The robot's controller needs a bottom cover that also carries its power parts and serves as its earth bar. It fits an opening of 366 x 195 mm.

Datum: the middle, x to the right, y to the rear. M4 threads in the case's rails, which also hold the feet, are at (±161, ±82). Units with M4 threads stand on the cover:
- power supply, 330 g: (-155, -25) and (-155, 55)
- mains filter, 170 g: (-100, -45) and (-100, -5)
- two contactors, 230 g each: (-52, -59) and (-52, -21); (-52, 3) and (-52, 41)

Five earth wires need an M4 point each, in the free space on the left. Circuit cards stand above the area right of x = -20, and two fans in the top draw air past them. The case stands 18 mm off the table. IP20, 200 a year.

It carries under 1 kg and must conduct, so flat 2 mm 5052-H32 aluminium is enough, cut by laser in one pass. At 365.6 x 194.6 mm it has 0.2 mm of play on each side.

The four corner holes take the screws of the feet, which clamp the cover to the rails at the same time. Eight more 4.5 mm holes hold the units from below.

Five tapped M4 holes form the earth bar, two near the front and three behind the filter. The sheet holds only about three threads, so each screw also gets a nut.

Air enters under the cards through 26 slots of 5 x 50 mm, together about 6,360 mm². They are narrow enough for IP20 and leave 7 mm of metal between neighbours.

The model, in CadQuery:

```python
"""Controller bottom."""

import cadquery as cq

CLEARANCE = {3: 3.4, 4: 4.5, 5: 5.5, 6: 6.6, 8: 9}

CTL_W = 378
CTL_D = 200
CHEEK_T = 6
LID_T = 2
FACE_T = 2.5
RAIL_L = CTL_W - 2 * CHEEK_T
LID_SCREW_AT = (RAIL_L / 2 - 22, 18)
LID = (RAIL_L - 0.4, CTL_D - 2 * FACE_T - 0.4)
LID_HOLES = [(i * LID_SCREW_AT[0], j * (CTL_D / 2 - LID_SCREW_AT[1])) for i in (-1, 1) for j in (-1, 1)]
VENTS, VENT = [(12 * k, y) for k in range(13) for y in (-35, 35)], (5, 50)
SUPPLY, FILTER, CONTACTOR = (38, 100, 98), (44, 60, 32), (45, 58, 70)
SUPPLY_AT, FILTER_AT, CONTACTORS_AT = (-155, 15), (-100, -25), [(-52, -40), (-52, 22)]  # on the bottom cover, from its middle


def unit_seats(size, at):
    return [(at[0], at[1] + s * (size[1] / 2 - 10)) for s in (-1, 1)]


BOTTOM_UNIT_HOLES = unit_seats(SUPPLY, SUPPLY_AT) + unit_seats(FILTER, FILTER_AT) + [p for at in CONTACTORS_AT for p in unit_seats(CONTACTOR, at)]
BOTTOM_EARTH_SEATS = [(-149, y) for y in (-53, -68)] + [(-118, y) for y in (25, 40, 55)]

result = (
    cq.Workplane("XY")
    .box(*LID, LID_T, centered=(True, True, False))
    .edges("|Z")
    .fillet(1)
    .faces(">Z")
    .workplane(origin=(0, 0, LID_T))
    .pushPoints(VENTS)
    .slot2D(VENT[1], VENT[0], 90)
    .cutThruAll()
    .pushPoints(LID_HOLES + BOTTOM_UNIT_HOLES)
    .hole(CLEARANCE[4])
    .pushPoints(BOTTOM_EARTH_SEATS)
    .hole(4)
)
```
